Four arms form the diamond of a flood barrier's scissor jack; this one links a frame bracket to a nut on the jack's screw. From the rivet in the bracket (9.85 mm) to the nut's cross pin is 145.1 mm. That pin is 19.85 mm thick on one side and 9.85 mm on the other. Between this arm's sides, at the pin, sits another arm 26.32 mm wide. The bracket is 32.84 mm wide inside, with its back 20.8 mm behind the rivet. A second, identical arm, turned over, pivots 32.5 mm away in the same bracket, and the two must always swing by equal and opposite angles. The swing runs from 11.5° to 87° off the 12.7 mm screw, which passes through the pin. Compression reaches 10 kN. Each jack has two of these, so 4,000 a year.

Compression, a partner arm inside and a screw alongside all suit a channel, open toward the screw. It is cut from 2.66 mm S355MC sheet, bent to a U with a 2.2 mm inside radius and zinc plated. Its sides are 26.92 mm apart, 0.3 mm clear of the inner arm on each side. With about 225 mm² of section, 10 kN averages 44 MPa; the 10 mm holes bear 5,000 / (9.85 × 2.66) = 191 MPa.

Equal swing comes from gear teeth cut into the sheet round the rivet, four on each side, module 2.5 on a 32.5 mm pitch circle, with 0.3 mm of backlash. The teeth of the two sides lie half a pitch apart, so the arm meshes with its own copy turned over.

The pin's holes are 20 and 10 mm. The web stops 6 mm short of the pin's axis, which lets the screw pass when the arm lies nearly square to it.

The model, in FreeCAD:

```python
"""Wide arm."""

from math import acos, cos, pi, radians, sin, sqrt, tan

import FreeCAD as App
import Part
from FreeCAD import Vector

ARM_L, ARM_BACK, EYE_R, WEB_SHORT = 145, 11.75, 12.75, 6
ARM_T, ARM_R, NARROW, PLAY, BOSS_R = 2.66, 2.2, 21, 0.3, 9  # 12 gauge sheet, inside width, side play and rim round the rivet
WIDE, ARM_FOLD = NARROW + 2 * (ARM_T + PLAY), ARM_BACK - ARM_T - ARM_R
MODULE, TEETH, PRESSURE_ANGLE, BACKLASH, LAST_TOOTH = 2.5, 13, 20, 0.3, 80
PITCH_R = MODULE * TEETH / 2
TIP_R, ROOT_R = PITCH_R + MODULE, PITCH_R - 1.25 * MODULE
HEELS, TAPER = (6, 1), 35  # where the inner edge of each cheek begins, and where it has its full depth
EYE = Vector(ARM_L, EYE_R - TIP_R, 0)
RIVET_HOLE = 10
SPIGOT_HOLE = 10
TRUNNION_HOLE = 20


def tooth():
    """One involute tooth, about +x."""
    base = PITCH_R * cos(radians(PRESSURE_ANGLE))
    involute = lambda r: tan(acos(base / r)) - acos(base / r)
    half = lambda r: pi / 2 / TEETH - BACKLASH / 4 / PITCH_R - involute(max(r, base)) + involute(PITCH_R)
    flank = [Vector(r * cos(half(r)), r * sin(half(r)), 0) for r in (ROOT_R - 1, base, PITCH_R + MODULE / 4, TIP_R)]
    other = [Vector(p.x, -p.y, 0) for p in flank]
    outline = [
        Part.LineSegment(other[0], other[1]),
        Part.Arc(other[1], other[2], other[3]),
        Part.LineSegment(other[3], flank[3]),
        Part.Arc(flank[3], flank[2], flank[1]),
        Part.LineSegment(flank[1], flank[0]),
        Part.LineSegment(flank[0], other[0]),
    ]
    return Part.Face(Part.Wire([g.toShape() for g in outline])).extrude(Vector(0, 0, ARM_T))


def arm_cheek(shifted):
    """One side of an arm. The teeth of the two sides lie half a pitch apart, so an arm meshes with its own copy turned over."""
    step, one, top, heel = 360 / TEETH, tooth(), EYE.y + EYE_R, HEELS[shifted]
    above = Part.makeBox(2 * TIP_R, TIP_R, ARM_T, Vector(-TIP_R, top, 0))
    cheek = Part.makeCylinder(ROOT_R, ARM_T).cut(above)
    parts = [Part.makeCylinder(BOSS_R, ARM_T)]
    for i in range(4):
        angle = 180 + LAST_TOOTH + shifted * step / 2 - i * step
        parts.append(one.rotated(Vector(0, 0, 0), Vector(0, 0, 1), angle))

    # the blade ends in the round of the eye
    points = [
        Vector(ARM_L, top, 0),
        Vector(heel, top, 0),
        Vector(heel, 0.5 - PITCH_R, 0),
        Vector(TAPER, -TIP_R, 0),
        Vector(ARM_L, -TIP_R, 0),
    ]
    outline = [Part.LineSegment(a, b).toShape() for a, b in zip(points, points[1:])]
    outline.append(Part.Arc(points[-1], EYE + Vector(EYE_R, 0, 0), points[0]).toShape())
    parts.append(Part.Face(Part.Wire(outline)).extrude(Vector(0, 0, ARM_T)))

    edge = Part.makeBox(ARM_L - 2 * WEB_SHORT, EYE_R, ARM_T, Vector(WEB_SHORT, ARM_FOLD - EYE_R, 0))
    parts.append(edge)
    return cheek.multiFuse(parts).removeSplitter()


inside = WIDE
cap_side = 1

# the back of the channel with its two bends
bend_z = inside / 2 - ARM_R
outer, inner = ARM_R + ARM_T, ARM_R
outer_mid, inner_mid = outer * sqrt(0.5), inner * sqrt(0.5)
p = [
    Vector(WEB_SHORT, y, z)
    for y, z in (
        (ARM_FOLD, bend_z + outer),
        (ARM_FOLD + outer_mid, bend_z + outer_mid),
        (ARM_BACK, bend_z),
        (ARM_BACK, -bend_z),
        (ARM_FOLD + outer_mid, -bend_z - outer_mid),
        (ARM_FOLD, -bend_z - outer),
        (ARM_FOLD, -bend_z - inner),
        (ARM_FOLD + inner_mid, -bend_z - inner_mid),
        (ARM_BACK - ARM_T, -bend_z),
        (ARM_BACK - ARM_T, bend_z),
        (ARM_FOLD + inner_mid, bend_z + inner_mid),
        (ARM_FOLD, bend_z + inner),
    )
]
profile = [
    Part.Arc(p[0], p[1], p[2]),
    Part.LineSegment(p[2], p[3]),
    Part.Arc(p[3], p[4], p[5]),
    Part.LineSegment(p[5], p[6]),
    Part.Arc(p[6], p[7], p[8]),
    Part.LineSegment(p[8], p[9]),
    Part.Arc(p[9], p[10], p[11]),
    Part.LineSegment(p[11], p[0]),
]
channel = Part.Face(Part.Wire([g.toShape() for g in profile])).extrude(Vector(ARM_L - 2 * WEB_SHORT, 0, 0))

for side in (1, -1):
    eye_hole = TRUNNION_HOLE if side == cap_side else SPIGOT_HOLE
    cheek = (
        arm_cheek(side < 0)
        .cut(Part.makeCylinder(RIVET_HOLE / 2, ARM_T))
        .cut(Part.makeCylinder(eye_hole / 2, ARM_T, EYE))
    )
    bottom = inside / 2 if side > 0 else -inside / 2 - ARM_T
    channel = channel.fuse(cheek.translated(Vector(0, 0, bottom)))

result = channel.removeSplitter()
Part.show(result)
```
